- Keeps a toothed belt from walking off the end of its pulley. One at each end of two pulleys in a linear axis: four per axis, 1,600 a year.
- Datum: the pulley's axis, and the end face of its teeth.
- Pulley: tooth tips at 59.7 mm diameter. Beyond the teeth is a round seat of 48 mm diameter, 1.5 mm long. A lip is then rolled over to 49 mm diameter to hold the flange.
- Belt: 30 mm wide on 32 mm of teeth. Its back runs at 64.2 mm diameter.
- Walls: the nearest is 34 mm from the axis, and the side walls are 5 mm beyond the teeth's end face.
- Turns at up to 940 rpm in both directions. The belt is trued at set-up, so it only brushes the flange, but its edge must not be cut or climb out.

The belt only brushes this ring, so thin sheet will do. It is 1.5 mm aluminium, which fills the seat between teeth and lip. The 48.1 mm bore slips over the seat, and the rolled lip then traps the ring.

The outside diameter is 66 mm. That is 0.9 mm higher than the belt's back all round, so the belt can't easily climb over, and it leaves 1 mm to the nearest wall.

The outer 2.5 mm lean away from the belt by 12°. A belt that comes in slightly off line then meets a slope and is led back, where a square rim would catch its edge. The flare begins just outside the tooth tips, so the flat part of the ring is backed by the teeth.

Blanks are laser-cut and flared in a small die. They are then tumbled, which takes the burrs off the edge that the belt may touch, and anodised.

The part in CadQuery (millimetres):

```python
"""Main flange."""

import math

import cadquery as cq

FLANGE_THICK = 1.5
FLANGE_PLAY, FLARE_WIDTH, FLARE_ANGLE, FLARE_R = 0.1, 2.5, 12, 3
MAIN_FLANGE = (48, 66)


def pulley_flange(seat, outside, flare=FLARE_WIDTH):
    """A pressed ring whose rim leans away from the belt; z = 0 lies on the pulley's teeth."""
    knee, middle = outside / 2 - flare, FLANGE_THICK / 2
    bore, rim = (seat + FLANGE_PLAY) / 2, outside / 2
    angle = math.radians(FLARE_ANGLE)

    # Both faces of the sheet bend about the same centre
    bend_x = knee - (FLARE_R + middle) * math.tan(angle / 2)
    bend_z = FLANGE_THICK + FLARE_R

    def on_bend(radius, turn):
        return (bend_x + radius * math.sin(turn), bend_z - radius * math.cos(turn))

    # Height of the sheet's middle at the rim, and half its upright thickness there
    rim_z = middle + flare * math.tan(angle)
    rim_half = middle / math.cos(angle)
    outer_r = FLARE_R + FLANGE_THICK

    return (
        cq.Workplane("XZ")
        .moveTo(bore, 0)
        .lineTo(bend_x, 0)
        .threePointArc(on_bend(outer_r, angle / 2), on_bend(outer_r, angle))
        .lineTo(rim, rim_z - rim_half)
        .lineTo(rim, rim_z + rim_half)
        .lineTo(*on_bend(FLARE_R, angle))
        .threePointArc(on_bend(FLARE_R, angle / 2), (bend_x, FLANGE_THICK))
        .lineTo(bore, FLANGE_THICK)
        .close()
        .revolve(360, (0, 0, 0), (0, 1, 0))
    )


result = pulley_flange(*MAIN_FLANGE)
```
